Please design the cap that closes the rear of our indoor toy robot. Measure from the robot's centre plane, the floor, and the outer face of the tail wall.

The wall is 2.0 mm thick. Its opening reaches 19.8 mm to each side and from 62 to 105 mm above the floor. The wall comes in a left and a right half, which close sideways round whatever stands in the opening. The tail box in front is 49 mm wide and 111 mm high, with a ridge on top 25 mm wide that reaches 115.6 mm. The cap should continue both shapes.

Stay above 56 mm, where a round drum passes below, and within 25 mm behind the wall. The back is what a child sees when the robot drives away, so it should look technical. Assume a rearward pull of 90 N, as in the toy standard. We need 50,000 a year in a metallic colour.

The closing wall halves can do the fastening, so the cap needs no screws. Four hooks, two on each side near the top and bottom of the opening, catch 2.3 mm behind the edges of the opening. A 1 mm web ties each one to the cap's floor or roof.

At 90 N each hook carries 22.5 N. Its neck is 3.3 × 1.2 mm and sees about 37 MPa in bending and tension. That is close to the strength of ABS, so the pull test must confirm it.

The cap is moulded ABS with 2 mm walls, drawn rearwards; two side slides form the notches behind the hooks. Paint gives the metallic colour.

The back leans from 12.7 mm behind the wall at the foot to 19.9 mm at the top. Its panel is sunk 2 mm and carries a ribbed pad and four studded trapezoids. The pad is cored from behind so that its base stays 2 mm thick and does not sink. The trapezoids are cored too: solid, they would be 3.3 mm thick, and 4.4 mm at the studs, and would show sink marks through the paint. Each is cored 1.3 mm deep from behind, out to the cap's wall, with a 2 mm wide hole 1.1 mm deeper under its stud, which leaves 2 mm.

The model, in FreeCAD:

```python
"""Tail cap. x = 0 is the robot's centre plane and z = 0 the floor; y points rearwards, and the outer face of the tail wall is at y = TAIL_Y."""

import math
import FreeCAD as App
import Part
from FreeCAD import Vector

WALL = 2.0
DRAFT, PIN_DRAFT = 1.0, 0.6  # degrees, on walls and on bosses, ribs and bores
TAIL_Y, TAIL_TOP = 83.5, 111.0
RIDGE_TOP = 115.6
RIDGE_X = 12.5
TAIL_OPENING = (19.8, 62.0, 105.0)
CAP_X, CAP_Z, CAP_TOP, CAP_Y, CAP_RIM, CAP_DISH = 24.0, 58.3, 108.3, (96.2, 103.4), 2.0, 2.0
CAP_PAD, CAP_RIBS, CAP_STUD_D, CAP_STUD_AT = (19.0, 19.0), 8, 6.0, (17.0, 18.2)
CAP_CORNER, CAP_EDGE, CREST_EDGE = 3.0, 0.7, 1.4
CAP_HOOKS = (TAIL_OPENING[1] + 1.1, TAIL_OPENING[2] - 1.1)
CAP_WEB_X, CAP_WEB_T = 18.0, 1.0


def sin(degrees):
    return math.sin(math.radians(degrees))


def cos(degrees):
    return math.cos(math.radians(degrees))


def tan(degrees):
    return math.tan(math.radians(degrees))


def polar(r, degrees):
    return (r * cos(degrees), r * sin(degrees))


def outline(corners, inset=0.0):
    """A face in XY through counterclockwise corners (u, v) or (u, v, radius) of a convex shape, moved in by inset."""
    points = [Vector(c[0], c[1], 0) for c in corners]
    turns = []
    for k, corner in enumerate(corners):
        a = (points[k] - points[k - 1]).normalize()
        b = (points[(k + 1) % len(points)] - points[k]).normalize()
        at = points[k] + Vector(-a.y - b.y, a.x + b.x, 0) * (inset / (1 + a.dot(b)))
        radius = corner[2] - inset if len(corner) > 2 else 0
        if radius > 0.3:
            half = math.degrees(a.getAngle(b)) / 2
            middle = at + (b - a).normalize() * (radius * (1 / cos(half) - 1))
            turns.append([at - a * (radius * tan(half)), middle, at + b * (radius * tan(half))])
        else:
            turns.append([at])
    edges = []
    for turn, following in zip(turns, turns[1:] + turns[:1]):
        if len(turn) == 3:
            edges.append(Part.Arc(*turn).toShape())
        edges.append(Part.LineSegment(turn[-1], following[0]).toShape())
    return Part.Face(Part.Wire(edges))


def rect(u0, u1, v0, v1, radius=0.0):
    return [(u, v, radius) if radius else (u, v) for u, v in ((u0, v0), (u1, v0), (u1, v1), (u0, v1))]


def turned(corners, degrees):
    return [(c[0] * cos(degrees) - c[1] * sin(degrees), c[0] * sin(degrees) + c[1] * cos(degrees), *c[2:]) for c in corners]


def disc(radius, at):
    return Part.Face(Part.Wire(Part.Circle(Vector(at[0], at[1], 0), Vector(0, 0, 1), radius).toShape()))


def pad(xs, zs, y0, y1, inset0, inset1):
    """A drafted block along y, its sides moved in by inset0 at y0 and by inset1 at y1."""
    (x0, x1), (z0, z1) = sorted(xs), sorted(zs)
    return Part.makeWedge(x0 + inset0, y0, z0 + inset0, z0 + inset1, x0 + inset1,
                          x1 - inset0, y1, z1 - inset0, z1 - inset1, x1 - inset1)


def rib(xs, zs, root, tip):
    """A rib with the given outline at its tip, thicker toward its root."""
    return pad(xs, zs, tip, root, 0, -(root - tip) * tan(PIN_DRAFT))


CAP_FACE = App.Placement(
    Vector(0, sum(CAP_Y) / 2, (CAP_Z + CAP_TOP) / 2),
    App.Rotation(Vector(-1, 0, 0), Vector(0, CAP_Y[1] - CAP_Y[0], CAP_TOP - CAP_Z), Vector(0, CAP_TOP - CAP_Z, CAP_Y[0] - CAP_Y[1]), "ZXY"),
)


def cap_relief(face, low, high):
    """A relief on the cap's leaning back, drawn along y."""
    return face.transformed(CAP_FACE.toMatrix()).translated(Vector(0, low, 0)).extrude(Vector(0, high - low, 0))


def cap_bulk(inset):
    """The box, whose roof falls toward its leaning back, and the crest on it."""
    front = TAIL_Y + 0.05

    def section(y):
        taper, fall = (y - front) * tan(DRAFT), (y - front) * (TAIL_TOP - CAP_TOP) / (CAP_Y[1] - front)
        face = outline(rect(taper - CAP_X, CAP_X - taper, CAP_Z + taper, TAIL_TOP - fall, CAP_CORNER), inset)
        upright = App.Placement(Vector(0, y, 0), App.Rotation(Vector(1, 0, 0), 90))
        return face.transformed(upright.toMatrix()).OuterWire

    behind = Part.makeBox(200, 200, 100, Vector(-100, -100, -inset)).transformed(CAP_FACE.toMatrix())
    box = Part.makeLoft([section(front), section(110)], True, True).cut(behind).Solids[0]
    side = [(front - 9, 100), (CAP_Y[1] - 2.6, 100), (CAP_Y[1] - 1, CAP_TOP - 0.8), (94, RIDGE_TOP - 0.6, 22), (front - 9, RIDGE_TOP + 0.2)]
    sideways = App.Placement(Vector(-30, 0, 0), App.Rotation(Vector(1, 1, 1), 120))
    profile = outline(side, inset).transformed(sideways.toMatrix()).extrude(Vector(60, 0, 0))
    crest = pad((-RIDGE_X, RIDGE_X), (98, 125), front, 110, inset, inset + (110 - front) * tan(DRAFT)).common(profile).Solids[0]
    if inset:
        return [box, crest]
    shoulders = [e for e in crest.Edges if abs(e.CenterOfMass.x) > 1 and e.CenterOfMass.y > front + 1 and e.CenterOfMass.z > CAP_TOP]
    return [rounded_end(box, CAP_EDGE), crest.makeFillet(CREST_EDGE, shoulders)]


def rounded_end(solid, radius):
    """With the edges of its rearmost face rounded."""
    return solid.makeFillet(radius, max(solid.Faces, key=lambda f: f.CenterOfMass.y).Edges)


def cap_hook_notches():
    inner, low, high = TAIL_OPENING[0] - 0.2, CAP_HOOKS[0] - 3, CAP_HOOKS[1] + 3
    return [Part.makeBox(40 - inner, WALL + 0.6, high - low, Vector(x, TAIL_Y - WALL - 0.55, low)) for x in (inner, -40)]


wide, high = CAP_X - CAP_RIM - 0.4, (CAP_TOP - CAP_Z) / 2 - CAP_RIM
box, crest = cap_bulk(0)
cap = box.fuse(crest).removeSplitter()
for room in cap_bulk(WALL):
    cap = cap.cut(room.common(cap_relief(outline(rect(-40, 40, -40, 40)), -40, -CAP_DISH - WALL)))
cap = cap.cut(cap_relief(outline(rect(-wide, wide, -high, high, 1.5)), -CAP_DISH, 1))

# Four trapezoids with studs, and the ribbed pad between them, all cored from behind
for angle, reach, stud in ((0, wide, CAP_STUD_AT[0]), (90, high, CAP_STUD_AT[1]), (180, wide, CAP_STUD_AT[0]), (270, high, CAP_STUD_AT[1])):
    cap = cap.fuse(cap_relief(outline(turned([(reach + 0.5, -8.4), (reach + 0.5, 8.4), (reach - 9, 4, 0.8), (reach - 9, -4, 0.8)], angle)), -CAP_DISH - 0.5, -0.7))
    cap = cap.fuse(rounded_end(cap_relief(disc(CAP_STUD_D / 2 - 0.3, polar(stud, angle)), -1, 0.4), CAP_EDGE))
    # The core runs out to the cap's wall, and a hole goes on under the stud
    cap = cap.cut(cap_relief(outline(turned([(reach, -5.9), (reach, 5.9), (reach - 7, 2.7), (reach - 7, -2.7)], angle)), -CAP_DISH - WALL - 1, -0.7 - WALL))
    cap = cap.cut(cap_relief(disc(1, polar(stud, angle)), -CAP_DISH - WALL - 1, 0.4 - WALL))
half, step = CAP_PAD[0] / 2, CAP_PAD[1] / CAP_RIBS
pad_corners = rect(-half, half, -CAP_PAD[1] / 2, CAP_PAD[1] / 2)
cap = cap.fuse(cap_relief(outline(pad_corners), -CAP_DISH - 0.5, -0.3))
cap = cap.fuse([cap_relief(outline(rect(-half, half, v, v + step / 2)), -0.5, 0.2) for v in (step * (k + 0.25) - CAP_PAD[1] / 2 for k in range(CAP_RIBS))])
cap = cap.cut(cap_relief(outline(pad_corners, WALL), -CAP_DISH - WALL - 1, -WALL - 0.3))

# Hooks that the body halves close on, each tied by a web to the cap's floor or roof
x = TAIL_OPENING[0]
web_limit = cap_bulk(WALL / 2)[0]
for z, wall in zip(CAP_HOOKS, (CAP_Z, TAIL_TOP)):
    root = CAP_Y[0] + (CAP_Y[1] - CAP_Y[0]) * (z - CAP_Z) / (CAP_TOP - CAP_Z) - CAP_DISH - 1
    for s in (1, -1):
        cap = cap.fuse(rib((s * (x - 3.5), s * (x + 2.3)), (z - 0.6, z + 0.6), root, TAIL_Y - WALL - 2.6))
        web = rib((s * CAP_WEB_X - CAP_WEB_T / 2, s * CAP_WEB_X + CAP_WEB_T / 2), (z, wall), root, TAIL_Y)
        cap = cap.fuse(web.common(web_limit))
for notch in cap_hook_notches():
    cap = cap.cut(notch)

result = cap.removeSplitter()
Part.show(result)
```
